A drone's receiver deck has to stand at least 30 mm above the body's hatch on four posts, 1,000 of which are made a year. Each post screws down onto an M3 stud that rises 7 mm out of the 2 mm hatch and clamps the hatch in place; at its top it takes an M3 × 8 screw through the 1.5 mm deck. Users remove the posts in the field to open the hatch, so they are set dry at 0.5 N m, and the deck itself weighs on them with only a few newtons.

The post is both a spacer and the nut that holds the hatch, so it needs a grip for a spanner at its foot. I turn it from 6 mm hexagon bar. The lowest 6 mm keep the hexagon, and the rest is turned to 5 mm to save mass. The wider foot also spreads the clamp on the laminate hatch.

The length is 35 mm, which clears the 30 mm asked for. Both ends are tapped M3, 8 mm deep: enough for the stud's 7 mm below and the 6.5 mm of screw that passes the deck.

The round part leaves only 1 mm of wall around the upper thread. At 0.5 N m the screw pulls with about 830 N, or 66 MPa over 12.6 mm². Aluminium 7075-T6 takes that easily, and its harder thread suits repeated removal.

The model, in OpenSCAD:

```openscad
// Deck post.

$fn = 96;
eps = 0.01;

M3 = 3;
TAP_DEPTH = 8;
DECK_POST_L = 35;
DECK_POST_D = 5;
DECK_POST_AF = 6;
DECK_POST_HEX = 6;

module post() {
    difference() {
        union() {
            cylinder(h = DECK_POST_HEX, d = DECK_POST_AF / cos(30), $fn = 6);
            cylinder(h = DECK_POST_L, d = DECK_POST_D);
        }
        translate([0, 0, -eps])
            cylinder(h = TAP_DEPTH + eps, d = M3);
        translate([0, 0, DECK_POST_L - TAP_DEPTH])
            cylinder(h = TAP_DEPTH + eps, d = M3);
    }
}

post();
```
